Upper rain cover for the body of an outdoor multirotor, 120 a year.

- Datum: centre of the body in the plane of its arms; x forward, z up.
- It covers a frame of 509 × 411 mm whose screw heads reach z = 31.
- Six M4 standoffs end at z = 42, at (±203, 0) and (±75, ±141). A hatch frame of 456 × 332 mm is screwed down on them through the cover. Its gasket runs round a line of 428 × 304 mm, and the electronics inside need an opening of 368 × 244 mm.
- Four arms leave along 45-degree lines that cross the x axis at ±49. On each, a soft seal 56 mm wide and 62 mm high presses on the cover 312 mm from that crossing.
- A camera housing 100 mm wide and 36 mm high comes through the front at z = 0.
- A lower cover meets it at z = 0 and must not let rain in at the joint.
- Rotor wash, spray, sun and soot.

A broad, shallow cover at 120 a year suits vacuum forming: it needs one single-sided tool. ASA stands up to sun and rain. The sheet starts at 3.2 mm to leave a wall of about 2.6 mm after the draw.

The top is flat at z = 44.6, so its inside rests on the standoffs at 42 and its outside gives the hatch gasket a level seat. From there the surface falls in a smooth curve to the rim, without sharp corners where the sheet would thin.

The rim runs 10 mm below the joint plane and laps over the lower cover, so water runs off outside. It has 2 degrees of draft to leave the tool.

Four horns reach out along the arms and are cut off square at 312 mm, which gives each seal a flat edge to press on. The router also cuts the hatch opening, six 4.5 mm holes and a front notch with 0.5 mm of play on each side.

CAD program (build123d, mm):

```python
"""Upper shell."""

import math
from functools import cache
from build123d import *

ARM_X = 49
CORNERS = [(1, 1), (-1, 1), (-1, -1), (1, -1)]  # front left, rear left, rear right, front right
HORN = [(312, -28), (335, -23), (346, -11), (346, 11), (335, 23), (312, 28)]  # station, offset; it is cut off at the mouth
NOSE_RIM = [(284, 0), (283, 45), (278, 90), (271, 128), (271, 160), (279, 186)]
SIDE_RIM = [(228, 229), (198, 219), (160, 214), (90, 211)]
TAIL_RIM = [(-278, 184), (-269, 148), (-264, 100), (-262, 50), (-261, 0)]
SHELL_WALL, SHELL_IN, SHELL_DRAFT, MOUTH_S = 2.6, 42, 2, 312
SHELL_Z = SHELL_IN + SHELL_WALL
SHELL_LAP = 10
UPPER_HALF = (0, SHELL_LAP)
SHELL_RISE = [(0, 0), (7.4, 0.005), (14.7, 0.02), (21.7, 0.06), (27.6, 0.14), (32.2, 0.24), (35.5, 0.36), (38, 0.49), (40, 0.61), (41.7, 0.74), (43.2, 0.87), (SHELL_Z, 1)]
NOSE = (100, 36, 12)
NOSE_X = 290
CORE = (103, 41)
BAND_R = 125
HATCH_R = 81
BAND_SCREWS = [(-203, 0), (203, 0), *[(x, y) for x in (-75, 75) for y in (-141, 141)]]
CLEAR = {3: 3.4, 4: 4.5, 5: 5.5, 6: 6.6}
UP, DOWN = (Align.CENTER, Align.CENTER, Align.MIN), (Align.CENTER, Align.CENTER, Align.MAX)
CUT = Mode.SUBTRACT


def facing(origin, normal):
    return Plane(origin=origin, z_dir=normal)


def holes(spots, out, d, depth, point=False):
    """Holes from spots on a face that looks toward out; point: they end in a drill's cone."""
    for spot in spots:
        with Locations(facing(spot, out)):
            Cylinder(d / 2, depth, align=DOWN, mode=CUT)
        if point:
            with Locations(facing(Vector(spot) - Vector(out) * depth, Vector(out) * -1)):
                Cone(d / 2, 0, 0.3 * d, align=UP, mode=CUT)


def level(points, z):
    return [(x, y, z) for x, y in points]


def rounded(w, h, r, plane=Plane.XY):
    with BuildSketch() as sketch:
        RectangleRounded(w, h, r)
    return plane * sketch.sketch.face()


def hatch_outline(r, z=0):
    return rounded(2 * (CORE[0] + r), 2 * (CORE[1] + r), r, Plane.XY.offset(z))


def on_arm(s, offset, corner=(1, 1)):
    """The plan position of a station; offset counts toward the aircraft's side."""
    return corner[0] * (ARM_X + (s - offset) / math.sqrt(2)), corner[1] * (s + offset) / math.sqrt(2)


def heading(corner):
    return math.degrees(math.atan2(corner[1], corner[0]))


ARM_LINES = [Location((c[0] * ARM_X, 0, 0), (0, 0, heading(c))) for c in CORNERS]


@cache
def shell_grid(inset):
    """Points of the outside, ring by ring from the rim to the top, and the way down the drafted rim."""
    half = [*NOSE_RIM, *(on_arm(*p) for p in HORN), *SIDE_RIM, *((-x, y) for x, y in SIDE_RIM[::-1]), *(on_arm(*p, (-1, 1)) for p in HORN[::-1]), *TAIL_RIM]
    points = [Vector(x, y) for x, y in half + [(x, -y) for x, y in half[-2:0:-1]]]
    rim = Edge.make_spline(points, periodic=True)
    marks = [rim.param_at_point(p) for p in points[1:]]
    marks = [t for a, b in zip([0, *marks], [*marks, 1]) for t in (a, (a + b) / 2)]
    rings, falls, draft = [[] for _ in SHELL_RISE], [], math.tan(math.radians(SHELL_DRAFT))
    for t in marks:
        p, inward = rim.position_at(t), Vector(0, 0, 1).cross(rim.tangent_at(t))
        core = Vector(max(-CORE[0], min(CORE[0], p.X)), max(-CORE[1], min(CORE[1], p.Y)))
        top = core + (p - core).normalized() * BAND_R
        falls.append(Vector(0, 0, -1) - inward * draft)
        for ring, (z, share) in zip(rings, SHELL_RISE):
            ring.append(p + (top - p) * share + inward * (1 - share) * (inset + z * draft) + Vector(0, 0, z))
    steps = [(b - a).length for a, b in zip(rings[0], rings[0][1:] + rings[0][:1])]
    return rings, falls, [sum(steps[:k]) for k in range(len(steps) + 1)]


@cache
def shell_body(half, wall=0, below=0):
    """The solid under the shell's outside, or under its inside if a wall is given; it may run on below the rim."""
    (rings, falls, marks), skirt = shell_grid(half[0]), half[1] + below
    loops = [[] for _ in rings]
    for j, ring in enumerate(rings):
        low, high = rings[max(j - 1, 0)], rings[min(j + 1, len(rings) - 1)]
        for k, p in enumerate(ring):
            q = p - (ring[(k + 1) % len(ring)] - ring[k - 1]).cross(high[k] - low[k]).normalized() * wall
            loops[j].append(Vector(q.X, q.Y, 0 if j == 0 else SHELL_Z - wall if j == len(rings) - 1 else q.Z))
    hem, *wires = [Wire([Edge.make_spline(loop, periodic=True, parameters=marks)]) for loop in [[p + fall * skirt for p, fall in zip(loops[0], falls)], *loops]]
    body = Solid.make_loft(wires)
    return body.fuse(Solid.make_loft([hem, wires[0]], ruled=True)) if skirt else body


def half_shell(half):
    """Outside less inside, with the four mouths and the notch for the nose."""
    add(shell_body(half))
    add(shell_body(half, SHELL_WALL, 1), mode=CUT)
    with Locations(*[line * Pos(MOUTH_S + 30, 0, 0) for line in ARM_LINES]):
        Box(60, 76, 4 * SHELL_Z, mode=CUT)
    with Locations((NOSE_X, 0, 0)):
        Box(40, NOSE[0] + 1, NOSE[1] + 1, mode=CUT)


@cache
def make_upper_shell():
    with BuildPart() as shell:
        half_shell(UPPER_HALF)
        extrude(hatch_outline(HATCH_R), 2 * SHELL_Z, mode=CUT)
        holes(level(BAND_SCREWS, SHELL_Z), (0, 0, 1), CLEAR[4], 2 * SHELL_WALL)
    return shell.part


result = make_upper_shell()
```
